Under each rear motor of a spray drone hangs a rotary atomizer of about 0.5 kg. This part is the arm that it hangs on. 40,000 a year.

Measure from the centre of its top face, z up. Above is a flat steel bracket, with two holes for 4.2 mm tapping screws at x = ±8. At z = -160 sits the atomizer's motor plate, 52 mm across, with three screws of 2.9 mm on a 54 mm circle, at 60, 180 and 300 degrees from +x. A solenoid valve stands on the +x side, with its back about 28 mm from the axis at z = -105 and a 2.9 mm screw 16 mm above and below.

The motor's cable must run hidden. It enters from the +x side at z = -60 through a 13 mm grommet, and its connector, 11 x 5.3 x 24 mm, lies inside. The propeller blows chemicals over everything, and it will get knocked on landing.

Holding 0.5 kg is easy, about 9 N even in a hard pull-up. What shapes the part is the cable inside and the bad weather outside. A hollow, downward-opening cone does it, moulded in PA6-GF30 with 2.5 mm walls.

The outside grows from 33 mm at the top to 46 at the shoulder and 52 at the foot, where it meets the motor plate flush. Since it only widens downward, one core forms the whole inside and draws out through the foot. The connector then has room, and the plate closes the opening.

Two bosses under the roof take the bracket's screws. Three at the foot take the atomizer's, each backed by an outside rib that runs up the cone and stiffens it against knocks.

A rib on the +x side, 9 mm wide at the foot and 7.7 at the valve's middle, forms a straight seat for the valve on the sloping wall. The 13 mm cable hole and the valve's screw holes are drilled afterwards, which spares the mould a slide.

The valve's screws are flat-ended and 9.5 mm long, with a large M3 washer, 9 mm across and 0.8 mm thick, under each head. Past the washer and the valve's 3 mm lug they reach 5.7 mm in, and stay inside seat and wall, which together are 6 mm thick. Plain pointed screws without washers would reach 6.5 mm. Their sharp points would stand 0.5 mm out into the hollow, the lower one right beside the connector, where they could chafe the cable.

The model, in build123d:

```python
"""Stalk."""

import math
from build123d import *

SIDES = (1, -1)  # the plus and the minus side of a middle
DRAFT = 1
CUT = Mode.SUBTRACT
SKIN = 2.5  # wall
STALK_L, STALK_D, STALK_NECK, STALK_SCREW, HEAD_PCD = 160, (33, 52), (23, -36), 8, 54
STALK_WAY = (13, -60)
VALVE_Z, VALVE_SCREW, VALVE_SEAT = -105, 16, 3.5  # seat and wall are 6 thick; the valve's flat-ended screws, on 0.8 washers, reach 5.7 in


def sin(a):
    return math.sin(math.radians(a))


def cos(a):
    return math.cos(math.radians(a))


def tan(a):
    return math.tan(math.radians(a))


def ring(d, count, start=0):
    """Points on a pitch circle."""
    return [(d / 2 * cos(start + 360 * k / count), d / 2 * sin(start + 360 * k / count)) for k in range(count)]


def rect(x0, x1, y0, y1):
    return [(x0, y0), (x1, y0), (x1, y1), (x0, y1)]


def outline(points, r=0, inset=0, z=0, plane=Plane.XY):
    """A sketch through points (x, y) or (x, y, radius), with rounded corners, drawn in by inset."""
    if sum(a[0] * b[1] - a[1] * b[0] for a, b in zip(points, points[1:] + points[:1])) < 0:
        points = points[::-1]
    spots, corners, edges = [Vector(p[0], p[1], z) for p in points], [], []
    for k, b in enumerate(spots):
        u, v = (b - spots[k - 1]).normalized(), (spots[(k + 1) % len(spots)] - b).normalized()
        turn, radius = math.atan2(u.cross(v).Z, u.dot(v)), points[k][2] if len(points[k]) > 2 else r
        b += Vector(-u.Y - v.Y, u.X + v.X) * (inset / (1 + u.dot(v)))
        radius = radius and max(radius - inset * math.copysign(1, turn), 0.2)
        reach = radius * math.tan(abs(turn) / 2)
        corners.append((b - u * reach, b + (v - u).normalized() * radius * (1 / math.cos(turn / 2) - 1), b + v * reach))
    for (a, mid, b), following in zip(corners, corners[1:] + corners[:1]):
        if (b - a).length > 1e-6:
            edges.append(Edge.make_three_point_arc(a, mid, b))
        if (following[0] - b).length > 1e-6:
            edges.append(Edge.make_line(b, following[0]))
    return plane * Face(Wire(edges))


def levels(z0, z1):
    return sorted((z0, *z1)) if isinstance(z1, tuple) else sorted((z0, z1))


def drafted(points, z0, z1, r=0, draft=DRAFT, plane=Plane.XY):
    """An outline that is full size at z0 and draws in toward z1; a pair for z1 goes both ways."""
    return Solid.make_loft([outline(points, r, abs(z - z0) * tan(draft), z, plane).outer_wire() for z in levels(z0, z1)], ruled=True)


def revolved(points, r=0, plane=Plane.XY):
    """A profile of (radius, z) about the plane's axis."""
    return Solid.revolve(outline(points, r, plane=Plane.XZ), 360, Axis.Z).moved(plane.location)


def cones(d, spots, z0, z1, draft=DRAFT, plane=Plane.XY):
    """Drafted rounds, d across at z0."""
    heights = levels(z0, z1)
    shape = revolved([(0, heights[0]), *((d / 2 - abs(z - z0) * tan(draft), z) for z in heights), (0, heights[-1])])
    return [shape.moved(plane.location * Pos(x, y)) for x, y in spots]


def pad(points, z0, z1, r=0, draft=DRAFT, plane=Plane.XY, mode=Mode.ADD):
    add(drafted(points, z0, z1, r, draft, plane), mode=mode)


def rib(points, middle, thick, plane, root, draft=0.7, along=1):
    """A plate that thins with the distance from root, along the sketch's x (0) or y (1)."""
    reach = max(abs(p[along] - root) for p in points) + 1
    side = [(root + k * reach, thick / 2 - abs(k) * reach * tan(draft)) for k in (-1, 0, 1)]
    section = [(u, middle + w) for u, w in side] + [(u, middle - w) for u, w in side[::-1]]
    taper = Solid.extrude(outline(section, z=-900, plane=Plane.YZ), (1800, 0, 0)) if along else Solid.extrude(outline(section, z=-900, plane=Plane.XZ), (0, -1800, 0))
    add((Solid.extrude(outline(points, z=middle - thick), (0, 0, 2 * thick)) & taper).moved(plane.location))


def boss(d, spots, z0, z1, draft=DRAFT, plane=Plane.XY, mode=Mode.ADD):
    """Round bosses or cored holes."""
    add(cones(d, spots, z0, z1, draft, plane), mode=mode)


def brick(x0, x1, y0, y1, z0, z1, r=0, mode=Mode.ADD):
    pad(rect(x0, x1, y0, y1), z0, z1, r, 0, mode=mode)


def hole(at, along, d, depth, **more):
    """A drilled hole; more: tap and tap_depth, ream, angle."""
    return dict(at=tuple(Vector(at)), along=tuple(Vector(along).normalized()), d=d, depth=depth, **more)


def moved(holes, place):
    return [{**h, "at": tuple(point(place, h["at"])), "along": tuple(way(place, h["along"]))} for h in holes]


def drill(holes):
    tools = []
    for h in holes:
        r, end = h.get("ream", h["d"]) / 2, h["depth"]
        mouth = [(h["tap"] / 2, -0.5), (h["tap"] / 2, h["tap_depth"]), (r, h["tap_depth"])] if "tap" in h else [(r, -0.5)]
        profile = [(0, -0.5), *mouth, (r, end), (0, end + r * tan(90 - h.get("angle", 118) / 2))]
        tools.append(Solid.revolve(outline(profile, plane=Plane.XZ), 360, Axis.Z).moved(Plane(h["at"], z_dir=h["along"]).location))
    add(tools, mode=CUT)


def point(place, at=(0, 0, 0)):
    return (place * Pos(*at)).position


def way(place, along=(0, 0, 1)):
    return point(place, along) - place.position


def facing(at, along, x_dir=None):
    return Plane(origin=at, x_dir=x_dir, z_dir=along).location


def keep(z0, z1):
    brick(-1000, 1000, -1000, 1000, z0, z1, mode=Mode.INTERSECT)


def valve_place():
    """On the stalk's cone, z outward."""
    lean = math.degrees(math.atan2(STALK_D[1] / 2 - STALK_NECK[0], STALK_L + STALK_NECK[1]))
    return facing((STALK_D[1] / 2 - (STALK_L + VALVE_Z) * tan(lean), 0, VALVE_Z), (cos(lean), 0, sin(lean)), (0, 1, 0)) * Pos(0, 0, VALVE_SEAT)


STALK_SCREWS = [(s * STALK_SCREW, 0) for s in SIDES]
HEAD_SCREWS = ring(HEAD_PCD, 3, 60)
STALK_HOLES = [*moved([hole((0, s * VALVE_SCREW, 0), (0, 0, -1), 2.3, 8) for s in SIDES], valve_place()), hole((26, 0, STALK_WAY[1]), (-1, 0, 0), STALK_WAY[0], 9)]


def stalk_skin(inset=0):
    (top, foot), (neck, z) = (d / 2 - inset for d in STALK_D), STALK_NECK
    return revolved([(0, -1.2 * inset), (top, -1.2 * inset, 3.5 - inset), (top + 0.4, z + 12 - inset / 4), (neck - inset, z - inset / 4), (foot, -STALK_L), (0, -STALK_L)])


cast = False

foot, seat = STALK_D[1] / 2, [point(valve_place(), (0, y, 0)) for y in (23, -60)]
with BuildPart() as stalk:
    add(stalk_skin())
    rib([(15, seat[0].Z + 8), *((p.X, p.Z) for p in seat), (15, seat[1].Z)], 0, 9, Plane.XZ, -STALK_L)  # seat of the valve
    for turn in (60, 180, 300):
        rib([(19, -42), (25.5, -48), (foot + 3, -STALK_L), (19, -STALK_L)], 0, 4, Plane.XZ.rotated((0, 0, turn)), -STALK_L, 0.55)
    boss(7.4, HEAD_SCREWS, -STALK_L, -STALK_L + 14)
    keep(-STALK_L, 0)
    add(stalk_skin(SKIN), mode=CUT)
    boss(8.6, STALK_SCREWS, -2, -15)
    boss(3.25, STALK_SCREWS, 0, -16, -0.6, mode=CUT)
    boss(2.4, HEAD_SCREWS, -STALK_L, -STALK_L + 12, 0.6, mode=CUT)
    if not cast:
        drill(STALK_HOLES)

result = stalk.part
```
